A tiny motor drives a quadcopter's rotor through a right-angle gear pair, and this is the motor's gear. Distances run from the motor's front face along its 0.8 mm plain shaft, which ends at 4.5 mm. The rotor's axis crosses at 9.4 mm. Its face gear has 22 teeth of module 0.3 with a 20° pressure angle, and they cross the motor's line between 5.55 and 6.2 mm, with their tips 1.29 mm beside the motor's axis; its hub begins at 7.8 mm. The bearing nose on the motor ends at 0.5 mm, and the tunnel round the gear is 4 mm across. The motor runs at 41,000 rpm under full load, which the rotor needs brought down to 16,800, and gives 1.6 mN·m stalled. We need 400,000 a year, running in grease.

41,000 / 16,800 is 2.44, so 22 teeth call for 9 here. At stall the tooth force is 1.6 mN·m / 1.35 mm = 1.2 N, light enough for plastic. Moulded acetal runs quietly and slides well with little grease.

Nine teeth would be badly undercut, so the profile is shifted outward by 0.3 of the module. The tip diameter becomes 3.5 mm and still clears the 4 mm tunnel.

The shaft ends before the mesh, so the gear has to reach past it. The piece is 6 mm long and starts 0.8 mm from the motor. A hub grips about 3.3 mm of shaft, and the 2 mm of teeth beyond it are solid. They overlap the face gear by at least 0.6 mm at each end, which forgives errors in pressing on.

The bore is a hexagon 0.75 mm across flats. Its flats crush on the 0.8 mm shaft without splitting the thin hub. A central gate keeps the gear round.

The part in FreeCAD (millimetres):

```python
"""Pinion. z = 0 is its end at the motor, 0.8 mm from the motor's front face, and z runs along the shaft away from the motor.
MOTOR_X and PINION_X place that face and that end along the quadcopter's arm, from the axis on which the arm folds."""

import math
import FreeCAD as App
import Part
from FreeCAD import Vector

MOTOR_SHAFT = 0.8
MOTOR_E = 4.5
MOTOR_X = 26.6
MODULE = 0.3
PINION_TEETH = 9
SHIFT = 0.3
PRESSURE = 20
PINION_X, PINION_L, PINION_FACE, PINION_HUB = 27.4, 6, 2, 2.1
PINION_CRUSH = 0.05


def polar(radius, angle, z=0):
    return Vector(radius * math.cos(math.radians(angle)), radius * math.sin(math.radians(angle)), z)


def involute(angle):
    return math.tan(angle) - angle


def pinion_tooth(radius):
    """Half the angle that a pinion tooth takes at that radius, and the pressure angle there."""
    pitch, pressure = MODULE * PINION_TEETH / 2, math.radians(PRESSURE)
    there = math.acos(min(pitch * math.cos(pressure) / radius, 1))
    return MODULE * (math.pi / 2 + 2 * SHIFT * math.tan(pressure)) / (2 * pitch) + involute(pressure) - involute(there), there


def make_pinion():
    tip, root = MODULE * (PINION_TEETH / 2 + 1 + SHIFT), MODULE * (PINION_TEETH / 2 - 1.25 + SHIFT)
    base = MODULE * PINION_TEETH / 2 * math.cos(math.radians(PRESSURE))
    flank = [(r, math.degrees(pinion_tooth(r)[0])) for r in (root, base, (base + tip) / 2, tip)]
    low = PINION_L - PINION_FACE
    edges = []
    for k in range(PINION_TEETH):
        at = 360 * k / PINION_TEETH
        up, down = ([polar(r, at + side * half, low) for r, half in flank] for side in (-1, 1))
        following = polar(root, at + 360 / PINION_TEETH - flank[0][1], low)
        edges += [
            Part.LineSegment(up[0], up[1]).toShape(),
            Part.Arc(up[1], up[2], up[3]).toShape(),
            Part.LineSegment(up[3], down[3]).toShape(),
            Part.Arc(down[3], down[2], down[1]).toShape(),
            Part.LineSegment(down[1], down[0]).toShape(),
            Part.LineSegment(down[0], following).toShape(),
        ]
    bore, hub, deep = (MOTOR_SHAFT - PINION_CRUSH) / 2, PINION_HUB / 2, MOTOR_X + MOTOR_E + 0.1 - PINION_X
    pinion = Part.Face(Part.Wire(edges)).extrude(Vector(0, 0, PINION_FACE))
    pinion = pinion.fuse(Part.makeCone(hub + 0.1, hub + 0.15, low)).removeSplitter()
    pinion = pinion.cut(Part.makeCone(bore + 0.25, bore - 0.05, 0.4))
    corners = [polar(bore / math.cos(math.pi / 6), 60 * k) for k in range(6)]
    hexagon = Part.Face(Part.makePolygon(corners + corners[:1]))
    return pinion.cut(hexagon.extrude(Vector(0, 0, deep)))


result = make_pinion()
Part.show(result)
```
